A robotic mower rests at the front on two free-turning casters, and this is their wheel. Its axle runs 40 mm above the ground between fork legs whose inner faces are 21 mm to each side of the wheel's middle plane. Two sealed ball bearings, 22 mm outside and 7 mm wide, must sit with their outer faces 15 mm from that plane; they are pressed in by the outer ring and stay in for life. Nothing may reach beyond 44 mm from the axle, where the pivot's head begins. It rolls and swivels on grass, soil and paving, in the wet, and takes knocks of 140 N. The yearly need is 80,000.

Axle height sets the diameter at 80 mm, and the bearings set the width at 30 mm. The wheel is moulded in PP-GF30, with no separate tyre. PA6 is tougher and wears better on paving, but it swells too much for the bearing seats, as the last paragraph shows.

The tread is about 4 mm thick in the middle and falls away toward both sides, so the wheel swivels without digging in an edge. A 3 mm web in the middle joins it to the hub, with six ribs of 1.8 mm on each side. Walls stay thin and alike, so they cool evenly, and both mould halves pull straight off from a parting line round the middle of the tread.

Each bearing seat is 21.91 mm across, 0.09 mm under the bearing, and has a 0.5 mm lead-in. The seats are 7.1 mm deep and end at a shoulder, which keeps the bearings apart. The worst knock comes from the side: 140 N at 40 mm radius tilts the bearings, whose middles lie 23 mm apart, with 243 N each. Over 22 × 7 mm that is 1.6 MPa, low for PP-GF30.

In PA6 the seats lose their press in the wet. From ordinary air it takes up about 3% of water and grows by some 0.7%, so a seat opens by 0.15 mm and the bearing has 0.06 mm of play; soaked, it has more. PP-GF30 takes up hardly any water, so the seats keep their 0.09 mm press; the mould is cut for its shrinkage, so that they come out 21.91 mm across. It wears faster on paving, and the tread cannot give all its 4 mm: wear lowers the axle, and at its sides the tread is only 1.2 mm thick. How fast it wears must be tried on paving before the mould is cut.

The part in CadQuery (millimetres):

```python
"""Caster wheel of PP-GF30, drawn with its axle along z and its middle plane at z = 0."""

import math
import cadquery as cq

FINE_DRAFT = 0.6  # degrees, on bosses, ribs and bores
PRESS, FLOAT = 0.09, 0.2  # a bearing in a moulded seat: interference, and room along the axis, half of it at each seat's shoulder
CHAMFER = 0.5  # leads into a seat, or onto a shaft
BEARING_608 = (8, 22, 7)
CASTER_R = 40
CASTER_W = 30

half, (_, bearing_d, bearing_w) = CASTER_W / 2, BEARING_608
bore = bearing_d / 2
side = [
    (CASTER_R, 0),
    (CASTER_R - 0.03, 2),
    (CASTER_R - 0.6, half - 5),
    (CASTER_R - 2.6, half),
    (CASTER_R - 3.8, half),
    (CASTER_R - 4, 1.5),
    (bore + 2.8, 1.5),
    (bore + 2.6, half),
    (bore - 1.1, half),
    (bore - 1.4, 0),
]
wheel = (
    cq.Workplane("XZ")
    .polyline(side + [(r, -z) for r, z in side[-2:0:-1]])
    .close()
    .revolve(360, (0, 0, 0), (0, 1, 0))
    .edges("%CIRCLE")
    .filter(lambda e: abs(e.radius() - (CASTER_R - 0.6)) < 0.001)
    .fillet(8)
)

# ribs, 1.8 thick at their tips and growing toward the web
rib_start, rib_end, rib_h = bore + 2, CASTER_R - 3.5, half - 3
rib_root = 1.8 + 2 * rib_h * math.tan(math.radians(FINE_DRAFT))
ribs = (
    cq.Workplane("XY")
    .polarArray((rib_start + rib_end) / 2, 0, 360, 6)
    .rect(rib_end - rib_start, rib_root)
    .extrude(rib_h, both=True, taper=FINE_DRAFT)
)
wheel = wheel.union(ribs)

# a bearing's seat on each side, with its lead-in
seat_depth = bearing_w + FLOAT / 2
seat = (
    cq.Workplane("XY")
    .workplane(offset=half - seat_depth)
    .circle((bearing_d - PRESS) / 2)
    .extrude(seat_depth)
)
wheel = (
    wheel.cut(seat)
    .cut(seat.mirror("XY"))
    .faces("<Z or >Z")
    .edges(cq.selectors.RadiusNthSelector(0))
    .chamfer(CHAMFER)
)

result = wheel
```
